Each rotor arm of a spraying drone starts at a hollow stub, which also houses and cools that rotor's speed controller. Measure x from the hub's axis and z from the arm's.

Two hub plates, 184 mm across, lie at z = ±18; their M4 screws stand at x = 77 and 86 above, 62 and 86 below. The controller is 66 × 23 × 15 mm, starts at x = 100, stands on two feet at x = 110 and 156 with M3 threads, and sheds about 20 W downward. A power plug, 15.5 mm wide, reaches to x = 64 just under the axis; fingers must grip it from above before the upper plate goes on. The arm's bracket clamps a 38 mm round from x = 158 to the stub's end at 203, with an M4 screw from below at x = 197.5.

The rotor lifts with 88 N at x = 645. Spray drift reaches the outside. Quantity: 60,000 a year.

A constant section does nearly everything here, so I extrude it in 6063-T6: a 38 mm tube with a 1.5 mm wall and two lands inside. At the plates' rim the moment is 88 × 553 = 49 N m. Over the bare tube's 1,510 mm³ that is 32 MPa.

The upper land gives the plate screws thread. The lower, 14 mm wide with its face at z = -13, does the same and is the controller's heat seat. Flats milled at z = ±18 leave 5 mm of metal for M4.

The inner end is sawn on a 24° bevel, so the stub starts at x = 56 below but about 73 above. That bares the plug to fingers and still keeps the upper screw at 77. Two 3.4 mm holes with 6 mm spot faces take the controller's screws, and a threaded hole near the outer end takes the bracket's. Four shallow flutes and two rows of dimples are milled outside. It is left bare, as 6063 resists weather well; how it stands the spray is to be tested.

The model, in build123d:

```python
"""Stub."""

import math
from build123d import *

PIVOT_R = 225
DRAFT = 1
CLEAR = {3: 3.4, 4: 4.5}
STUB_D, STUB_WALL, STUB_IN, STUB_OUT = 38, 1.5, 56, 203
STUB_FLAT, STUB_FLAT_END, STUB_LAND, STUB_BEVEL = 18, 92.5, 13, 24  # the bevel lays the power plug open to fingers from above
TOP_SCREWS, BOTTOM_SCREWS = (77, 86), (62, 86)
FLUTES, FLUTE_D, FLUTE_DEPTH, FLUTE_FROM, FLUTE_TO = (-41, -14, 14, 41), 3, 0.5, 106, 150  # degrees from the top
DIMPLE_ROWS, DIMPLES = (-63, 63), range(110, 147, 9)
ESC_SCREWS = (110, 156)
ESC_SPOT = 6
LEG_X = -27.5
CUT = Mode.SUBTRACT


def polar(r, angle, z=0):
    return (r * math.cos(math.radians(angle)), r * math.sin(math.radians(angle)), z)


def shape(points, plane=Plane.XY, radius=0):
    """A closed outline on a plane. A point's third number is its own corner radius."""
    turn = sum(a[0] * b[1] - b[0] * a[1] for a, b in zip(points, [*points[1:], points[0]]))
    with BuildSketch(plane) as sketch:
        Polygon(*[p[:2] for p in (points if turn > 0 else points[::-1])], align=None)
        for p in points:
            if r := (p[2] if len(p) > 2 else radius):
                fillet(sketch.vertices().sort_by_distance((p[0], p[1], 0))[0], r)
    return sketch.sketch


def block(x0, x1, y0, y1, plane=Plane.XY, radius=0):
    return shape([(x0, y0), (x1, y0), (x1, y1), (x0, y1)], plane, radius)


def rod(d, start, end, end_d=None):
    """A cylinder, or a cone to end_d, from one point to another."""
    way = Vector(end) - Vector(start)
    plane = Plane(start, z_dir=way)
    return Solid.make_cone(d / 2, end_d / 2, way.length, plane) if end_d else Solid.make_cylinder(d / 2, way.length, plane)


def lean(depth, angle=DRAFT):
    """What a drafted face loses over a depth."""
    return depth * math.tan(math.radians(angle))


def level(z):
    return Plane.XY.offset(z)


def across(x):
    """The plane square to the arm at x, with y and z as its axes."""
    return Plane.YZ.offset(x)


def stub_room():
    """The void of the stub's extrusion: a land above for screws, a wider one below as the controller's heat seat."""
    with BuildSketch(across(0)) as room:
        Circle(STUB_D / 2 - STUB_WALL)
        with Locations((0, STUB_LAND + 5)):
            RectangleRounded(12, 10, 1, mode=CUT)
        with Locations((0, -STUB_LAND - 5)):
            RectangleRounded(14, 10, 1, mode=CUT)
    return room.sketch


def flute_centre(angle):
    """y and z of the middle of a round flute or dimple."""
    return polar((STUB_D + FLUTE_D) / 2 - FLUTE_DEPTH, 90 - angle)[:2]


with BuildPart() as stub:
    add(rod(STUB_D, (STUB_IN, 0, 0), (STUB_OUT, 0, 0)))
    extrude(stub_room(), STUB_OUT, mode=CUT)
    split(bisect_by=Plane((STUB_IN, 0, -STUB_D / 2), z_dir=(1, 0, -lean(1, STUB_BEVEL))))
    for way, screws in ((1, TOP_SCREWS), (-1, BOTTOM_SCREWS)):
        extrude(block(0, STUB_FLAT_END, -10, 10, level(way * STUB_FLAT)), 3 * way, mode=CUT)  # seats of the hub plates
        add([rod(4, (x, 0, way * 10), (x, 0, way * 20)) for x in screws], mode=CUT)
    for angle in FLUTES:
        ends = [(x, *flute_centre(angle)) for x in (FLUTE_FROM, FLUTE_TO)]
        add(rod(FLUTE_D, *ends), mode=CUT)
        with Locations(*ends):
            Sphere(FLUTE_D / 2, rotation=(0, 90, 0), mode=CUT)
    with Locations(*[(x, *flute_centre(angle)) for angle in DIMPLE_ROWS for x in DIMPLES]):
        Sphere(FLUTE_D / 2, mode=CUT)
    for x in ESC_SCREWS:
        add([rod(CLEAR[3], (x, 0, -10), (x, 0, -20)), rod(ESC_SPOT, (x, 0, -STUB_FLAT), (x, 0, -20))], mode=CUT)
    add(rod(4, (PIVOT_R + LEG_X, 0, -10), (PIVOT_R + LEG_X, 0, -20)), mode=CUT)  # the bracket's screw

result = stub.part
```
